This panel closes one side of an electronics case that hangs under a robot's deck, lets the cooling air out and passes two cables. Measured from the case's foot and the deck's centre line, it lies on two 20 mm posts centred at -140 and 260 mm, which take M4 screws at heights 70 and 380; a rail's lower edge lies at 20 and the deck at 425, and M16 cable glands belong at (0, 160) and (70, 330). A fan on the opposite side draws air through about 3,900 mm² of slots, only cable pull loads the panel, 60 are needed a year, and the shop's tumbler takes nothing over 300 mm long.

Air is what shapes this sheet. The outlet should not choke the fan, so I cut sixteen slots of 90 x 5, together 7,100 mm² against the inlet's 3,900. They stand in two groups beside the glands, at y 120 to 210, and their 5 mm width keeps fingers out.

The panel is 420 x 404, covers both posts to their outer edges and stops 1 mm under the deck. Sheet of 1.9 mm in 5052-H32 is enough, since the frame carries the case. Everything is flat, so one laser program cuts outline, slots, four 4.5 mm screw holes and two 16.3 mm gland holes, with no tooling to pay for. At 420 mm it is too long for the tumbler, so the router breaks its edges before powder coating.

CAD program (CadQuery, mm):

```python
"""Side panel."""

import cadquery as cq

CLEAR = {3: 3.4, 4: 4.5, 5: 5.5, 6: 6.6, 8: 9}  # ISO 273 clearance holes
SHEET = 1.9
FRAME = 20
CASE_Y = (-140, 260)
CASE_HEIGHT = 425
PANEL_SCREWS = (70, 380)
GLANDS = [(0, 160), (70, 330)]  # in the side panel: y, height

part = (
    cq.Workplane("XY", origin=(CASE_Y[0] - FRAME / 2, FRAME, 0))
    .box(CASE_Y[1] - CASE_Y[0] + FRAME, CASE_HEIGHT - 1 - FRAME, SHEET, centered=False)
    .edges("|Z")
    .fillet(2)
    .faces(">Z")
    .workplane(origin=(0, 0, SHEET))
    .pushPoints([(y, z) for y in CASE_Y for z in PANEL_SCREWS])
    .hole(CLEAR[4])
    .pushPoints(GLANDS)
    .hole(16.3)
    .pushPoints([(165, z + 12 * k) for z in (80, 260) for k in range(8)])
    .slot2D(90, 5)
    .cutThruAll()  # air outlets
)

result = part
```
